- Housing of a tap-off outlet on busbar trunking, IP55 when shut.
- Datum: outlet centre, x along the run, z from the casing's front face.
- Casing: 0.6 mm sheet, window 47 × 65 mm; lips at y = ±44.2.
- Earth tab: its lug stands in the window at x = −3.15 to 0.85, y = 31.1 to 31.7, up to z = 1.2.
- Conductor rail: top at z = −2.5, 57.2 mm wide, slots 2.8 mm wide between poles at y = 0, ±15. Its outer wall on the +y side, beside the neutral, is lower: top at z = −4.
- Ports: 5 × 9 at x = 0, y = ±7.5, ±22.5; 3 × 2.6 at x = −14, y = 0, ±15; blade slot 7.7 × 2.3 at (−18.15, 31.15).
- Tap-off unit: located by two round pockets, 7.5 mm across at the front, at (0, ±43.5).
- Sliding shutter: room 50 × 66 × 3.5 mm, travel 7.5 mm toward +x. Its spring, 3.2 mm across, lies at y = 25.4; its keel, 2.1 mm wide, passes through the floor at y = 31.15 and sweeps x = −21.8 to −5.8.
- Top plate over the shutter: 49.6 × 65.6 × 1.6 mm, seated at z = 6.8; two 2.5 mm pegs at x = −20.5 and 19.5, y = 0, are staked under the floor.
- Cover: 57 × 73 × 3.2 mm, flush at z = 12. Hinge axis x = −32.9, z = 9.4; two knuckles 6 mm wide, bore 2.2, at y = ±24. A latch 16 mm wide hooks outward at x = 34.6, z = 2.2.
- Foam seals, 3 mm, under cover and body, squeezed to 2 mm.
- Fitted from the front without tools.
- 120,000 a year.

Fitting without tools and this many interfaces call for one moulding. PC-ABS V0 gives flame resistance and enough stretch for snaps.

The body is 72 × 83 × 12 mm, cored from behind. Four tabs catch 0.6 mm behind the window's edges. Each bends over about 7 mm and is 1.4 mm thick at its root, so an even tab would strain 1.5 × 1.4 × 0.6 / 7² = 2.6 %; the taper to 1.2 mm at the barb spreads the bend and brings that to about 2.6 / 1.11 = 2.3 %. They hang from portals that rise above the floor, because the floor itself lies too near the sheet for that length. Bosses fit between the lips with 0.2 mm of play.

Below the floor, barriers drop 2 mm into the rail's slots and lengthen the path between poles. Fences guide the rail's sides, and ribs stop 0.3 mm above it to hold it down against a plug's pull.

The cover's two hinge pins are moulded across slots in one shoulder. In the other, the latch hooks under a bar, with an opening above it for a thumb.

CAD program (CadQuery, mm):

```python
"""Outlet body."""

from math import radians, sqrt, tan
import cadquery as cq

POLES, POLE_PITCH = 4, 15
DRAFT = 1
DEEP_DRAFT = 0.6
SHUT_OFF = 3  # the lean of snap arms, beside which a mould's halves meet
PLAY, ROOT_R, CORNER_R = 0.2, 0.4, 0.5  # the play of mouldings, and their radii at roots and in upright corners
CASING_W = 92
SHEET = 0.6
WINDOW_L, WINDOW_W, WINDOW_R = 47, 65, 1
EARTH_L = 24
LUG_L = 4
LUG_SLIT = 3
RAIL_TOP = -2.5
RAIL_WALL = 1
CHANNEL_W = 10.2
RAIL_ROOM = 0.3
NEUTRAL_DROP = 1.5
OUTLET_L, OUTLET_W, OUTLET_H, OUTLET_R, SHOULDER_R, OUTLET_DRAFT = 72, 83, 12, 6, 2.5, 3
SOCKET_Y, SOCKET_D, BOSS_D, BOSS_H = 43.5, 7.5, 12, 9
OUTLET_WALL, OUTLET_CROWN, FLOOR_T, WELL_R = 1.4, 2.2, 1.3, 1
FOOT_Z = 0.2  # the skirt stands clear of the casing, so that the tabs can be pushed past their catch
POCKET_L, POCKET_W, POCKET_R = 50, 66, 1.5
PORT_L, PORT_W = 5, 9
BUS_PORT_X, BUS_PORT_L, BUS_PORT_W = -14, 3, 2.6
GUIDE_END, GUIDE_Y, GUIDE_L, GUIDE_W = -22, 31.15, 7.7, 2.3  # slot for the plug's earthed guide blade, a round-edged copper flat of 7.5 x 2 whose chamfered tip leads its jaws by 8
SCREEN_Y = 29.25
RIB_T, HOLD_DOWN_X, HOLD_DOWN_GAP, STOP_Y, STOP_W = 1.2, 18, 10, 24.5, 7
TAB_W, TAB_T, TAB_TIP_T, TAB_ROOT, TAB_BARB = 7, 1.2, 1.1, 6.4, 0.6
TAB_SLIT, TAB_POST, TAB_SHOULDER = 1.4, 3, 1.2
BARRIER_L, BARRIER_T, BARRIER_TIP, FENCE_L, FENCE_T, FENCE_TIP = 16, 1.6, -4.5, 10, 1.4, -5.5
LEAD_W = 0.6
PEG_XS = (-20.5, 19.5)  # unequal, so that the top plate fits one way
PEG_D = 2.5
PEG_BOSS_D = 5.5
STROKE = 7.5
PORT_LAP = 1.4
SLIDE_PLAY = 0.1
KEEL_L = 8.5
SPRING_Y = 25.4
SPRING_SEAT_T = 2
SPRING_D = 3.2
TOP_T = 1.6
COVER_L, COVER_W, COVER_R, COVER_GAP = 57, 73, 2.5, 0.8
COVER_T = 3.2  # it squeezes foam of 15 kPa by 31% at the hinges, and by a quarter at the free corners, which bow 0.23
HINGE_X, HINGE_Y, HINGE_FLOOR, HINGE_SLOT = -32.9, 24, 6.2, 6.6  # two hinges lie sunk in the body's shoulder
PIN_D = 2
STRAP_T = 1.6
CATCH_Z, CATCH_H, CATCH_LEAD, LATCH_SLOT_W, LATCH_STOP_X = 2.2, 2.2, 0.3, 17, 31.7
SEAL_W = 3
SEAL_GAP = 2
OVER_RAIL = RAIL_TOP + RAIL_ROOM
LIP_Y = CASING_W / 2 - 3 * SHEET
RAIL_W = (POLES - 1) * POLE_PITCH + CHANNEL_W + 2 * RAIL_WALL
FENCE_Y, PHASE_KEY_TIP = RAIL_W / 2 + PLAY + FENCE_T / 2, RAIL_TOP - NEUTRAL_DROP / 2
FLOOR_Z, LEDGE_Z = SEAL_GAP + FLOOR_T, OUTLET_H - COVER_T - SEAL_GAP
SEAL_HOLE_L, SEAL_HOLE_W = POCKET_L + 2 * PLAY, POCKET_W + 2 * PLAY
HINGE_Z, KNUCKLE_R = (OUTLET_H + LEDGE_Z) / 2, (OUTLET_H - LEDGE_Z) / 2
CATCH_X, STRAP_Z = OUTLET_L / 2 - OUTLET_WALL, OUTLET_H - STRAP_T
TAB_X, PORTAL_Z = WINDOW_L / 2 - SLIDE_PLAY, LEDGE_Z + TOP_T
GUIDE_X = GUIDE_END + GUIDE_L / 2
BLADE_L = PORT_L + 2 * PORT_LAP
LUG_X = (EARTH_L + LUG_L) / 2 + LUG_SLIT
SPRING_X = BLADE_L / 2 + SPRING_SEAT_T
POCKET_LEAN = (LEDGE_Z - FLOOR_Z) * tan(radians(DEEP_DRAFT))


def level(z):
    """The plane at that height over the casing's front face."""
    return cq.Workplane("XY", origin=(0, 0, z))


def is_root(edge, solid):
    """Whether the edge is an inside corner of the solid."""
    middle = edge.positionAt(0.5)
    faces = edge.ancestors(solid, "Face").Faces()
    across = faces[0].normalAt(middle) - faces[-1].normalAt(middle)
    return across.Length > 0.1 and solid.isInside(middle + across * 0.01)


def edges_at(part, z):
    """The edges that lie flat at that height."""
    return part.edges().filter(lambda edge: all(abs(edge.positionAt(t).z - z) < 0.01 for t in (0, 0.5, 1)))


def roots_at(part, z):
    """The inside corners among them."""
    return edges_at(part, z).filter(lambda edge: is_root(edge, part.val()))


def poles(count=POLES, x=0):
    """The places of the bars across the run, or of the ribs between them."""
    return [(x, (i - (count - 1) / 2) * POLE_PITCH) for i in range(count)]


def corners(x, y):
    """Four places about the centre."""
    return [(x, y), (x, -y), (-x, y), (-x, -y)]


def both_sides(half):
    """A section's points, from those of its right half."""
    return [*half, *[(-u, v) for u, v in reversed(half)]]


def rounded(length, width, radius, places=((0, 0),)):
    """Plan of rectangles with rounded corners."""
    return cq.Sketch().push(places).rect(length, width).reset().vertices().fillet(radius)


def flared(length, width, z, end, draft=DEEP_DRAFT, radius=0, places=((0, 0),)):
    """Blocks of that size at z, which widen towards their end."""
    spread = abs(end - z) * tan(radians(draft))
    if radius:
        plan = rounded(length + 2 * spread, width + 2 * spread, radius + spread, places)
    else:
        plan = cq.Sketch().push(places).rect(length + 2 * spread, width + 2 * spread)
    return level(end).placeSketch(plan).extrude(z - end, taper=draft)


def hanging(length, width, tip, places):
    """Ribs that hang from the floor's underside and narrow to their tips."""
    return level(SEAL_GAP).pushPoints(places).rect(length, width).extrude(tip - SEAL_GAP, taper=DRAFT)


def outlet_ports():
    """The maker's own tap-off face: four power ports, three bus ports and the slot that lets a plug in one way only."""
    return (
        rounded(PORT_L, PORT_W, WINDOW_R, poles()),
        rounded(BUS_PORT_L, BUS_PORT_W, CORNER_R, poles(POLES - 1, BUS_PORT_X)),
        rounded(GUIDE_L, GUIDE_W, CORNER_R, [(GUIDE_X, GUIDE_Y)]),
    )


def snap_tab_points():
    """Side view of a snap tab, from the portal's top down its outer face, round the barb and up again."""
    lean = tan(radians(SHUT_OFF))
    top = TAB_X - (PORTAL_Z + SHEET) * lean
    barb, back = WINDOW_L / 2 + TAB_BARB, top - TAB_T - (PORTAL_Z - FLOOR_Z) * lean
    return [(top, PORTAL_Z), (TAB_X, -SHEET), (barb, -SHEET), (barb, -SHEET - PLAY), (TAB_X - PLAY, OVER_RAIL), (TAB_X - TAB_TIP_T, OVER_RAIL), (back, FLOOR_Z), (top - TAB_T, PORTAL_Z)]


def snap_tabs():
    """Four tabs, each hung from a portal that rises through the top plate and carries it on its shoulders; they catch behind the window's edges."""
    lean, slit = tan(radians(DRAFT)), TAB_W / 2 + TAB_SLIT
    rise, post = TAB_ROOT - FLOOR_Z, slit + TAB_POST
    shoulder, side = post - (LEDGE_Z - FLOOR_Z) * lean, snap_tab_points()
    tip, root = side[-3], (side[-2][0] + rise * tan(radians(SHUT_OFF)), TAB_ROOT)
    portal = (
        cq.Workplane("YZ")
        .polyline(both_sides([(TAB_W / 2 - (TAB_ROOT - OVER_RAIL) * lean, OVER_RAIL), (TAB_W / 2, TAB_ROOT), (slit - rise * lean, TAB_ROOT), (slit, FLOOR_Z), (post, FLOOR_Z),
                              (shoulder, LEDGE_Z), (shoulder - TAB_SHOULDER, LEDGE_Z), (shoulder - TAB_SHOULDER - TOP_T * lean, PORTAL_Z)]))
        .close()
        .extrude(POCKET_L / 2)
        .edges("|X")
        .filter(lambda edge: abs(edge.Center().z - TAB_ROOT) < 0.01)
        .fillet(CORNER_R)
    )
    # each tab tapers from its root to its tip
    relief = cq.Workplane("XZ").polyline([tip, root, (0, TAB_ROOT), (0, OVER_RAIL)]).close().extrude((TAB_W + TAB_SLIT) / 2, both=True)
    pair = (
        cq.Workplane("XZ")
        .polyline(side)
        .close()
        .extrude(POCKET_W / 2, both=True)
        .intersect(portal)
        .cut(relief)
        .mirror("YZ", union=True)
    )
    return pair.translate((0, POLE_PITCH, 0)).union(pair.translate((0, -POLE_PITCH, 0)))


def cover_block(gap, z, end):
    """A block of the outlet cover's outline, grown by gap, which widens towards its end."""
    return flared(COVER_L + 2 * gap, COVER_W + 2 * gap, z, end, radius=COVER_R + gap)


def hinges(x=HINGE_X):
    """The places of a cover's two hinges."""
    return [(x, HINGE_Y), (x, -HINGE_Y)]


def latch_slot_points():
    """Side view of the room for the cover's strap and latch, from the well over the catch bar to the outside."""
    sill, bar = STRAP_Z - COVER_GAP, CATCH_Z + CATCH_H
    return [(COVER_L / 2, OUTLET_H), (COVER_L / 2, sill), (LATCH_STOP_X - PLAY, sill), (LATCH_STOP_X, CATCH_Z), (CATCH_X, CATCH_Z), (CATCH_X + CATCH_LEAD, bar), (OUTLET_L / 2, bar), (OUTLET_L / 2, OUTLET_H)]


rib_x, rib_off = SPRING_X + STROKE + POCKET_LEAN, (SPRING_D + RIB_T) / 2 + RAIL_ROOM
stop_x = (WINDOW_L - BARRIER_T) / 2 - PLAY
crown_z = OUTLET_H - OUTLET_CROWN


def pocket_plan(lean=0):
    """Plan of the shutter's pocket, with a rib beside its spring, drawn in by lean."""
    return (
        cq.Sketch()
        .rect(POCKET_L - 2 * lean, POCKET_W - 2 * lean)
        .push([(rib_x - lean + POCKET_L / 2, SPRING_Y + rib_off)])
        .rect(POCKET_L, RIB_T + 2 * lean, mode="s")
        .reset()
        .vertices("not(<X or >X)")
        .fillet(CORNER_R + lean)
        .reset()
        .vertices("<X or >X")
        .fillet(CORNER_R - lean)
    )


body = (
    level(FOOT_Z)
    .placeSketch(rounded(OUTLET_L, OUTLET_W, OUTLET_R))
    .extrude(OUTLET_H - FOOT_Z, taper=OUTLET_DRAFT)
    .faces(">Z")
    .edges()
    .fillet(SHOULDER_R)
)

# Cored from behind; the skirt lands on the casing under a plug's push
core = (
    level(FOOT_Z)
    .placeSketch(rounded(OUTLET_L - 2 * OUTLET_WALL, OUTLET_W - 2 * OUTLET_WALL, OUTLET_R - OUTLET_WALL))
    .extrude(crown_z - FOOT_Z, taper=OUTLET_DRAFT)
)
body = body.cut(core)
body = body.union(cover_block(COVER_GAP + RIB_T, LEDGE_Z - OUTLET_WALL, crown_z))
body = body.union(flared(SEAL_HOLE_L + 2 * SEAL_W, SEAL_HOLE_W + 2 * SEAL_W, SEAL_GAP, LEDGE_Z - OUTLET_WALL, DRAFT, POCKET_R + SEAL_W))

# walls behind the bosses' pockets, and round the latch's slot
skirt_y, back_y = OUTLET_W / 2 - OUTLET_WALL, SOCKET_Y - OUTLET_WALL - SOCKET_D / 2 - CORNER_R
wall_y, latch_wall_l = (skirt_y + back_y) / 2, CATCH_X - LATCH_STOP_X + OUTLET_CROWN
body = body.union(flared(SOCKET_D, skirt_y - back_y, FOOT_Z, crown_z, places=[(0, wall_y), (0, -wall_y)]))
body = body.union(flared(latch_wall_l, LATCH_SLOT_W + 2 * OUTLET_WALL, FOOT_Z, crown_z, places=[(CATCH_X - latch_wall_l / 2, 0)]))
body = body.edges().filter(lambda edge: is_root(edge, body.val())).fillet(ROOT_R)

# Bosses centre it between the casing's lips; their pockets locate a tap-off unit
boss_r, boss_y = BOSS_D / 2, LIP_Y - PLAY
inner_x, outer_x = sqrt(boss_r**2 - (SOCKET_Y - skirt_y) ** 2), sqrt(boss_r**2 - (boss_y - SOCKET_Y) ** 2)
bosses = (
    level(FOOT_Z)
    .moveTo(-inner_x, skirt_y)
    .lineTo(inner_x, skirt_y)
    .threePointArc((boss_r, SOCKET_Y), (outer_x, boss_y))
    .lineTo(-outer_x, boss_y)
    .threePointArc((-boss_r, SOCKET_Y), (-inner_x, skirt_y))
    .close()
    .extrude(BOSS_H - FOOT_Z, taper=DRAFT)
    .mirror("XZ", union=True)
)
body = body.union(bosses)
body = (
    body.edges()
    .filter(lambda edge: edge.BoundingBox().zlen > BOSS_H - FOOT_Z - PLAY and is_root(edge, body.val()))
    .fillet(CORNER_R)
)
body = body.cut(level(OUTLET_H).pushPoints([(0, SOCKET_Y), (0, -SOCKET_Y)]).circle(SOCKET_D / 2).extrude(-OUTLET_H, taper=DRAFT))

# The cover's well; its rounded rim lets the cover swing over it
body = body.cut(cover_block(COVER_GAP, LEDGE_Z, OUTLET_H))
body = body.newObject(body.faces(">Z").val().innerWires()[0].Edges()).fillet(WELL_R)
body = roots_at(body, LEDGE_Z).fillet(ROOT_R)

# Two slots between cheeks in the shoulder, each with a pin across it for the cover's knuckle
cheek_l = 2 * KNUCKLE_R - PLAY
body = body.union(flared(cheek_l, HINGE_SLOT + 2 * OUTLET_WALL, HINGE_FLOOR, crown_z, places=hinges(OUTLET_WALL - OUTLET_L / 2 + cheek_l / 2)))
for z, end in ((HINGE_FLOOR, HINGE_X + KNUCKLE_R), (OUTLET_H - COVER_T - COVER_GAP, -COVER_L / 2)):
    slot_w = HINGE_SLOT + 2 * (z - HINGE_Z) * tan(radians(DEEP_DRAFT))
    body = body.cut(flared(OUTLET_H, slot_w, z, OUTLET_H, places=hinges(end - OUTLET_H / 2)))
for x, y in hinges():
    body = body.union(cq.Workplane("XZ", origin=(x, y, HINGE_Z)).circle(PIN_D / 2).extrude(HINGE_SLOT / 2 + PLAY, both=True))

# A slot in the other shoulder for the cover's latch: its back wall stops the latch, and it is open to a thumb above the bar that the barb catches under
slot = (
    cq.Workplane("XZ")
    .polyline(latch_slot_points())
    .close()
    .extrude(LATCH_SLOT_W, both=True)
    .intersect(flared(2 * OUTLET_L, LATCH_SLOT_W, CATCH_Z, CATCH_Z + OUTLET_H))
)
body = body.cut(slot)
body = body.cut(flared(OUTLET_H, LATCH_SLOT_W, CATCH_Z, 0, DRAFT, places=[(LATCH_STOP_X + OUTLET_H / 2, 0)]))

# The pocket whose walls guide the shutter, ribs beside its spring that end its stroke, and bosses for the top plate
pocket = (
    level(FLOOR_Z)
    .placeSketch(pocket_plan(POCKET_LEAN), pocket_plan().moved(cq.Location(cq.Vector(0, 0, LEDGE_Z - FLOOR_Z))))
    .loft(ruled=True)
)
body = body.cut(pocket)
pegs = [(x, 0) for x in PEG_XS]
rib_l = TAB_X - TAB_POST - rib_x
body = body.union(level(FLOOR_Z).pushPoints(pegs).circle(PEG_BOSS_D / 2).extrude(LEDGE_Z - FLOOR_Z, taper=DEEP_DRAFT))
body = body.union(
    level(FLOOR_Z)
    .placeSketch(rounded(rib_l, RIB_T, CORNER_R, [(rib_x + rib_l / 2, SPRING_Y - rib_off)]))
    .extrude(LEDGE_Z - FLOOR_Z, taper=DEEP_DRAFT)
)
body = body.copyWorkplane(level(LEDGE_Z)).pushPoints(pegs).cskHole(PEG_D + PLAY, PEG_D + 2 * ROOT_R, 90, depth=LEDGE_Z - SEAL_GAP)
body = edges_at(body, FLOOR_Z).fillet(ROOT_R)
body = body.cut(level(SEAL_GAP).placeSketch(*outlet_ports()).extrude(FLOOR_Z - SEAL_GAP))

# Openings in the floor, and the snap tabs that reach through them
openings = rounded(TAB_T + 2 * (TAB_SLIT + PLAY), TAB_W + 2 * TAB_SLIT, CORNER_R, corners(TAB_X - TAB_T / 2 - PLAY, POLE_PITCH))
body = body.cut(level(SEAL_GAP).placeSketch(openings).extrude(FLOOR_Z + ROOT_R - SEAL_GAP))
body = body.union(snap_tabs())
body = roots_at(body, FLOOR_Z).fillet(ROOT_R)  # the portals' feet

# Barriers between the poles, fences that locate the rail, and ribs that hold it down against a plug's pull
body = body.union(hanging(BARRIER_L, BARRIER_T, BARRIER_TIP, poles(POLES - 1)))
body = body.union(hanging(FENCE_L, FENCE_T, FENCE_TIP, [(0, FENCE_Y), (0, -FENCE_Y)]))
body = edges_at(body, FENCE_TIP).filter(lambda edge: abs(edge.Center().y) < FENCE_Y - PLAY).chamfer(LEAD_W)
hold_down_w = RAIL_W - RAIL_WALL
body = body.union(hanging(RIB_T, (hold_down_w - HOLD_DOWN_GAP) / 2, OVER_RAIL, corners(HOLD_DOWN_X, (hold_down_w + HOLD_DOWN_GAP) / 4)))
# stops at the window's ends keep a knock off the tabs
body = body.union(hanging(BARRIER_T, STOP_W, OVER_RAIL, corners(stop_x, STOP_Y)))
body = body.union(hanging(stop_x - HOLD_DOWN_X, BARRIER_T, OVER_RAIL, corners((stop_x + HOLD_DOWN_X) / 2, STOP_Y)))
# a key that lands on the earth tab's lug if the outlet is turned round
key_w = WINDOW_W / 2 - ROOT_R - FENCE_Y
body = body.union(hanging(RIB_T, key_w, OVER_RAIL, [(-GUIDE_X - LUG_X - RIB_T / 2, -FENCE_Y - key_w / 2)]))
body = roots_at(body, SEAL_GAP).filter(lambda edge: abs(edge.Center().y) < POCKET_W / 2).fillet(ROOT_R)

# The guide slot runs on for the shutter's keel. A screen beside it keeps a wire from the neutral, and passes only over the rail's low wall
keel_slot_l = KEEL_L + STROKE + 2 * PLAY
body = body.cut(
    level(SEAL_GAP)
    .placeSketch(rounded(keel_slot_l, GUIDE_W, CORNER_R, [(GUIDE_END + keel_slot_l / 2, GUIDE_Y)]))
    .extrude(FLOOR_T)
)
body = body.union(hanging(stop_x, BARRIER_T, PHASE_KEY_TIP, [(-stop_x / 2, SCREEN_Y - BARRIER_T / 2)]))

result = body
```
